Each refrigerator has two helium pipes that must come off for service, and this part ends each of them, so 800 are needed a year. From the housing's port face, the port is a 10 mm bore 5 mm deep with a counterbore 15.5 mm wide and 1.5 deep for a 10×2 O-ring, and two M4 threads lie opposite each other at a radius of 12 mm. The pipe is stainless steel, 12.7 mm outside, and leaves square to the face; helium reaches 24 bar, the hose can add a bending moment of 14 Nm, and at one port a flat plate runs 13.5 mm from the port's axis, at 45 degrees to the line through the screws.

The pipe is stainless and must be joined leak-tight, so the flange is 304L, brazed to it. I turn it from bar and mill the outline afterwards.

A 9.9 mm spigot, 4 mm long, centres it in the port and backs the O-ring. The pipe stands in a socket 12.8 mm wide and 6 mm deep. A 16 mm collar lengthens that socket above the 5 mm plate and still clears the 7 mm screw heads by 0.5 mm.

A round flange of 33 mm would strike the neighbouring plate, as its radius is 16.5 mm. Milled to an oval of about 33 by 21 mm, it reaches only 12.9 mm towards it and keeps 2.2 mm of metal round the holes. Pressure on the 15.5 mm seat gives 453 N. The hose's 14 Nm, tipping the flange over its 10.5 mm half-width, adds 1,330 N. Each screw then sees about 100 MPa, and the plate bends to about 60 MPa beside the collar.

The model, in CadQuery:

```python
"""Line flange."""

import cadquery as cq

CLEAR = {3: 3.4, 4: 4.5, 5: 5.5}
PAD_T = 5
LINE_HOLE = 10
LINE_D = 12.7
LINE_SEAT = 1
LINE_SCREW_R = 12
LINE_SCREWS = [(LINE_SCREW_R, 0), (-LINE_SCREW_R, 0)]
LINE_OVAL = [(21, 0), (0, 12), (-21, 0), (0, -12)]

oval = (
    cq.Sketch()
    .polygon(LINE_OVAL + LINE_OVAL[:1])
    .vertices("<X or >X")
    .fillet(4.5)
    .reset()
    .vertices("<Y or >Y")
    .fillet(10)
    .reset()
)

result = (
    cq.Workplane("XY")
    .placeSketch(oval)
    .extrude(PAD_T)
    # spigot
    .faces("<Z")
    .workplane()
    .circle((LINE_HOLE - 0.1) / 2)
    .extrude(4)
    .faces("<Z")
    .edges()
    .chamfer(0.3)
    # boss
    .faces(">Z")
    .workplane()
    .circle(16 / 2)
    .extrude(7 - PAD_T)
    .faces(">Z")
    .edges()
    .chamfer(0.3)
    # bore with the seat, and the screw holes
    .faces(">Z")
    .workplane()
    .cboreHole(7, LINE_D + 0.1, 7 - LINE_SEAT)
    .pushPoints(LINE_SCREWS)
    .hole(CLEAR[4])
)
```
